- Seals a small metal hood on a flat plate, over the signal electronics of a motor. IP65, splash water, warm.
- Datum: plate's top face; y along the hood, x across from its middle.
- Hood: 24 wide, y -53 to 19.5, walls 2 thick.
- A stop on the hood leaves a gap of 1 mm all round.
- One M3 screw behind the hood and two M2.5 screws in front of it close the gap, so the closing force is small.
- Two hexagon spacers, 5.5 across flats, stand on the plate at y -23.5 and 8. Leads rise between them.
- The spacers carry a circuit board, 18 wide, y -49.8 to 12, 7 above the plate. Its jack reaches forward to y -53.8. The seal goes on after the board.
- 2,000 a year.

Few screws and thin walls mean that the seal must close under a light force. Closed-cell foam does; solid rubber of this area, about 580 mm², would need roughly 1,000 N for the same squeeze.

The sheet is 1.5 mm thick and is squeezed to the 1 mm gap, a third of its height. That takes up unevenness of the cast rim, while the stop prevents crushing.

It is a plain frame, 24 x 72.5 mm, with a window of 17.6 x 65.8 mm. The strip is 3.2 mm wide along the sides and front, and 3.5 at the rear. The frame is flush with the hood outside, so what it has over the 2 mm wall lies inside. If it lies 0.5 mm off to one side, one wall keeps its full 2 mm on foam and the opposite one 1.5 mm. The single window clears both spacers and the leads. It is 0.4 mm narrower than the board, so the front strip is hooked under the jack first and the soft sides are then stretched over the board.

A steel-rule die cuts it in one stroke, with rounded corners where a sharp one would tear.

CAD program (OpenSCAD, mm):

```openscad
// Hood gasket.

$fn = 96;

BLOCK_W = 24;
GASKET_T = 1.5;
HOOD_FRONT = -53;
TAIL_END = 19.5;
BOARD_FRONT = -49.8;

eps = 0.01;

module block_outline(front, end, left = -BLOCK_W / 2, right = BLOCK_W / 2, radius = 1) {
    offset(r = radius)
        translate([left + radius, front + radius])
            square([right - left - 2 * radius, end - front - 2 * radius]);
}

module hood_gasket() {
    block_outline(HOOD_FRONT, TAIL_END);
}

module hood_gasket_window() {
    block_outline(BOARD_FRONT, TAIL_END - 3.5, -8.8, 8.8, 2);
}

difference() {
    linear_extrude(GASKET_T)
        hood_gasket();
    translate([0, 0, -eps])
        linear_extrude(GASKET_T + 2 * eps)
            hood_gasket_window();
}
```
